Background: a forklift gearbox bearing carries its shaft on 13 of these rolling elements, so 2.6 million are needed a year.

Requirements:

- Run between an inner raceway of 37.48 mm and an outer one of 55.52 mm diameter, with 0.040 mm total diametral clearance.
- Fit between two ribs 10.03 mm apart, with about 0.03 mm of end play. Midway between them, the outer raceway is straight for 9.03 mm; beyond that, undercuts give no support.
- Carry 2.3 kN steadily and 11.5 kN in rare shocks, without a stress peak at the ends of the contact.
- Pass up to about 100 N of thrust from a flange at one end to a rib at the other, sliding on both.
- Share the load: diameters within one bearing may differ by 0.002 mm at most.
- Work in gear oil at up to 100 °C.

The raceways fix the diameter at (55.52 − 37.48 − 0.04) / 2 = 9 mm, and the ribs fix the length at 10 mm. What remains open is the profile.

Each corner reaches 0.5 mm along the side and 0.5 mm along the end, with a radius of 0.7 mm. The track is then 9 mm long and stays on the straight raceway even when the roller touches a rib. The flat ends are 8 mm across, to slide on the rib and flange.

A straight track would press hardest at its ends. This one has a logarithmic crown: the radius falls about 0.0015 mm halfway to each end and 0.020 mm at the end itself.

At millions a year the blank is cropped from 100Cr6 wire and cold-headed. The shape suits this: solid, with no undercut, and with round corners that the die can fill. Tumbling, hardening, grinding and superfinishing to Ra 0.1 µm follow. Sorting by diameter then holds each set within 0.002 mm.

The model, in CadQuery:

```python
"""Roller."""

from math import exp, log, radians, sin
import cadquery as cq

ROLLER_D = 9
ROLLER_L = 10
ROLLER_CORNER, CORNER_R = 0.5, 0.7  # how far a corner reaches along the side and the end, and its radius
CROWN, CROWN_RATE = 0.02, 0.0055  # drop at the track's ends and scale of its curve, for the bearing's static rating: 14.2 kN on one roller


def roller_track():
    """Points (r, z) of the logarithmic crown, from one corner to the other; they lie closer toward the ends."""
    places = [sin(radians(angle)) for angle in range(-90, 91, 5)]
    return [(ROLLER_D / 2 + CROWN_RATE * log(1 - (1 - exp(-CROWN / CROWN_RATE)) * place ** 2),
             place * (ROLLER_L / 2 - ROLLER_CORNER)) for place in places]


flat, end = ROLLER_D / 2 - ROLLER_CORNER, ROLLER_L / 2
track = roller_track()
roller = (
    cq.Workplane("XZ")
    .moveTo(0, -end)
    .lineTo(0, end)
    .lineTo(flat, end)
    .radiusArc(track[-1], CORNER_R)
    .spline(track[::-1])
    .radiusArc((flat, -end), CORNER_R)
    .close()
    .revolve(360, (0, 0), (0, 1))
)

result = roller
```
